- Closes the foot of a hollow cabinet door and holds its pivot bush. Turned over, it does the same at the head of the opposite door.
- Sizes run from the door's hinge side, front face and closed end.
- Door skin: 1 mm steel, 448.5 wide and 36 deep outside. The front corner at the hinge side has a 20 mm outside radius. A 28 mm return runs inward along each back edge.
- Bush: 8 mm outside, 3 mm long under its flange, axis 11 from the hinge side and 18 behind the front.
- A 1 mm liner lies on the plane 36 behind the front. Brackets clamp through it: a catch bracket with holes at 367 and 403, 71 from the end, and a stay bracket with holes at 112 and 148, 52 from the end. Liner and brackets have 4.3 mm holes there, for 4 mm blind rivets.
- Door forced against its stop: 500 N sideways on the bush, 461 N on the stay bracket.
- Dry room, wiped with mild detergent; 800 a year.

The bush and brackets load the door at points where 1 mm sheet would flex. The cap is therefore 3 mm DC01, laser cut, bent once and welded into the skin. At the bush hole, 500 N gives 500 / (8 × 3) = 21 MPa, and the sleeve fills the plate's thickness.

The end plate follows the inside of the skin, with a 19 mm corner radius and 0.25 mm of play at each end for welding. Its leg stands 86 mm high, with its outer face level with the skin's returns, so the liner lies flat on both. The leg is 384.5 mm wide and passes between the returns with 4 mm to spare at each end. Relief cuts beside the bend let the plate itself run on to the door's sides.

Both pairs of bracket holes are in every cap, so one shape serves a foot and the opposite head. A pair without a bracket still rivets the liner. Powder coating follows welding, with the bush seat masked.

The model, in FreeCAD:

```python
"""Left cap. Closes one door's foot and, turned over, the other's head. Its leg takes liner and brackets.

Lies as at the left door's foot: x = 0 is the middle of the gap between the doors, and the hinge side is at x = -450.
The door's front face is on y = 0 and its closed end on z = 0. Built on the +x side and mirrored at the end.
"""

import FreeCAD as App
import Part
from FreeCAD import Vector

WIDTH = 900
HALF = WIDTH / 2
THIN = 1
THICK = 3
CORNER = 20
WELD_PLAY = 0.5
RIVET_HOLE = 4.3
GAP = 3
DOOR_T = 37
LINER_Y = DOOR_T - THIN
DOOR_RETURN, CAP_LEG, CAP_RIVET_Z, STAY_RIVET_Z = 28, 86, 71, 52
PIVOT_X = HALF - 11
PIVOT_Y = 18
BUSH_D = 8
STAY_DOOR = (320, 60)
CATCH_X = 65
BRACKET_PITCH = 36


def span(size, middle=0):
    return middle - size / 2, middle + size / 2


def upright_edges(part):
    return [e for e in part.Edges if e.BoundBox.ZLength > THICK / 2]


def handed(part, side):
    return part if side > 0 else part.mirror(Vector(0, 0, 0), Vector(1, 0, 0))


CATCH_RIVETS, STAY_RIVETS = span(BRACKET_PITCH, CATCH_X), span(BRACKET_PITCH, STAY_DOOR[0])
CAP_RIVETS = [(x, CAP_RIVET_Z) for x in CATCH_RIVETS] + [(x, STAY_RIVET_Z) for x in STAY_RIVETS]
side = -1

ends = (GAP / 2 + DOOR_RETURN + 4, HALF - DOOR_RETURN - 4)
length = ends[1] - ends[0]

plate = Part.makeBox(
    HALF - GAP / 2 - 2 * THIN - WELD_PLAY,
    LINER_Y - 2 * THIN - WELD_PLAY,
    THICK,
    Vector(GAP / 2 + THIN + WELD_PLAY / 2, THIN, 0),
)
plate = plate.makeFillet(CORNER - THIN, [
    e for e in upright_edges(plate)
    if e.CenterOfMass.x > HALF / 2 and e.CenterOfMass.y < LINER_Y / 2
])
plate = plate.makeFillet(1.5, [
    e for e in upright_edges(plate)
    if e.CenterOfMass.x < HALF / 2 or e.CenterOfMass.y > LINER_Y - THICK
])
plate = plate.cut(Part.makeBox(length + 2 * THICK, 3 * THICK, THICK, Vector(ends[0] - THICK, LINER_Y - 3 * THICK, 0)))  # bend reliefs

section = [
    (THIN, 0),
    (LINER_Y, 0),
    (LINER_Y, CAP_LEG),
    (LINER_Y - THICK, CAP_LEG),
    (LINER_Y - THICK, THICK),
    (THIN, THICK),
    (THIN, 0),
]
leg = Part.Face(Part.makePolygon([Vector(ends[0], y, z) for y, z in section])).extrude(Vector(length, 0, 0))
for y, z, radius in [(LINER_Y, 0, 2 * THICK), (LINER_Y - THICK, THICK, THICK)]:
    middle = Vector(sum(ends) / 2, y, z)
    leg = leg.makeFillet(radius, [e for e in leg.Edges if e.CenterOfMass.distanceToPoint(middle) < 0.1])

cap = plate.fuse(leg).removeSplitter()

holes = [Part.makeCylinder(BUSH_D / 2, 2 * THICK, Vector(PIVOT_X, PIVOT_Y, -THICK))]
for x, z in CAP_RIVETS:
    holes.append(Part.makeCylinder(RIVET_HOLE / 2, 2 * THICK, Vector(x, LINER_Y - THICK, z), Vector(0, 1, 0)))
cap = cap.cut(holes)

result = handed(cap, side)
Part.show(result)
```
